A work table rolls through 180 degrees on two end axles. This one also turns it: a toothed rack moves past it, driven by an air cylinder.

From the outer face of the table's end flange, outward:
- Flange: mild steel, 25.4 mm thick, bore 30 mm, with an 8 mm keyway for a key 18 x 8 x 7 mm.
- Rack: module 2, 20 degrees, face from 3 to 28.4 mm, travel 56.5 mm for the 180 degrees.
- Bearing: 30 mm bore, 16 mm wide, starting at 40 mm; its inner ring needs a shoulder.
- The rack pushes with up to 4.3 kN, also when the table is locked. Half the loaded table adds about 380 N.
- Dry running with chips near.
- 200 a year.

A stroke of 56.5 mm for half a turn means an 18 mm pitch radius, so 18 teeth of module 2. Their root circle is 31 mm. A separate pinion on a 30 mm shaft would have half a millimetre of wall, so teeth and axle are one piece.

The same sizes help the making. The axle is turned from bar, and because the root stands just proud of both 30 mm seats, the hob runs out freely at either end. The ends of the teeth form the bearing's shoulder.

At stall a tooth root sees 4300 / (25.4 × 2 × 0.31) = 273 MPa, which calls for 42CrMo4, quenched and tempered. The flanks see more: 190 × 2.5 × √(4300 / (25.4 × 36)) = 1030 MPa, dry, each time the table is locked under push. Unhardened, this steel lasts to about 770 MPa even when oiled, so plain teeth would pit and wear. These are induction hardened, roots included, to at least 52 HRC, which lasts to about 1170 MPa when oiled. Dry, they still wear, only more slowly, so their play is to be checked in service. The rack's designer is asked for at least 52 HRC on its teeth too. The toothed part fills the 40 mm between flange and bearing, so it spaces them too.

The flange seat is 30.04 mm, a press fit, with a milled key seat 4 mm deep for the 77 N·m. The bearing seat is 30.01 mm. Both are ground after the hardening, which can warp them. The wheel may leave a radius of up to 0.4 mm in the corners at the teeth; the flange's lead-in and the bearing's chamfer clear it.

CAD program (CadQuery, mm):

```python
"""Drive axle."""

import math
import cadquery as cq

T25 = 25.4
LEAD_IN = 0.5
UPRIGHT_X = 746
RIGHT_UPRIGHT_X = 783
TABLE_HALF = UPRIGHT_X - 3 - T25
AXLE_D = 30
BEARING_6206 = (30, 62, 16)
MODULE = 2
TEETH = 18
BACKLASH = 0.1
PINION_R, TOOTH_PITCH = MODULE * TEETH / 2, math.pi * MODULE
BACK = (0, 1, 0)
DOWN = (0, 0, -1)


def polar(r, angle):
    return (r * math.cos(math.radians(angle)), r * math.sin(math.radians(angle)))


def axle(collar_r, collar):
    """The section of an axle, from inside its flange to the far side of its bearing; the collar's first face is at 0."""
    c, seat_r, journal, end = LEAD_IN, AXLE_D / 2 + 0.02, AXLE_D / 2 + 0.005, collar + BEARING_6206[2]  # s6 and k5
    return [(0, -24), (seat_r - c, -24), (seat_r, -24 + c), (seat_r, 0), (collar_r, 0), (collar_r, collar), (journal, collar), (journal, end - c),
            (AXLE_D / 2 - c, end), (0, end)]


AXLE_X, KEY_LONG, KEY_DEEP = TABLE_HALF + T25, 18, {8: 4}  # DIN 6885
AXLE_KEY, PINION_WIDE = (-12, AXLE_D / 2 - KEY_DEEP[8], 0), RIGHT_UPRIGHT_X - AXLE_X


def pinion_teeth():
    base, root, tip = PINION_R * math.cos(math.radians(20)), PINION_R - 1.25 * MODULE, PINION_R + MODULE

    def involute(r):
        angle = math.acos(min(base / r, 1))
        return math.tan(angle) - angle

    radii = [base + (tip - base) * k / 4 for k in range(5)]
    half = [math.degrees((TOOTH_PITCH / 2 - BACKLASH) / 2 / PINION_R + involute(PINION_R) - involute(r)) for r in radii]
    teeth = cq.Workplane("YZ").moveTo(*polar(root, -half[0]))
    for turn in (360 * k / TEETH for k in range(TEETH)):
        rising = [polar(r, turn - a) for r, a in zip(radii, half)]
        falling = [polar(r, turn + a) for r, a in zip(radii, half)][::-1]
        teeth = (
            teeth.lineTo(*rising[0])
            .spline(rising[1:], includeCurrent=True)
            .threePointArc(polar(tip, turn), falling[0])
            .spline(falling[1:], includeCurrent=True)
            .lineTo(*polar(root, turn + half[0]))
            .threePointArc(polar(root, turn + 180 / TEETH), polar(root, turn + 360 / TEETH - half[0]))
        )
    return teeth.close()


# its collar is the pinion: teeth induction hardened to at least 52 HRC, then both seats ground
shaft = (
    cq.Workplane(cq.Plane((0, 0, 0), BACK, DOWN))
    .polyline(axle(PINION_R - 1.4 * MODULE, PINION_WIDE))
    .close()
    .revolve(360, (0, 0, 0), (0, 1, 0))
)
shaft = shaft.union(pinion_teeth().extrude(PINION_WIDE))
shaft = shaft.cut(cq.Workplane("XZ", origin=AXLE_KEY).slot2D(KEY_LONG, 8).extrude(-8))

result = shaft
```
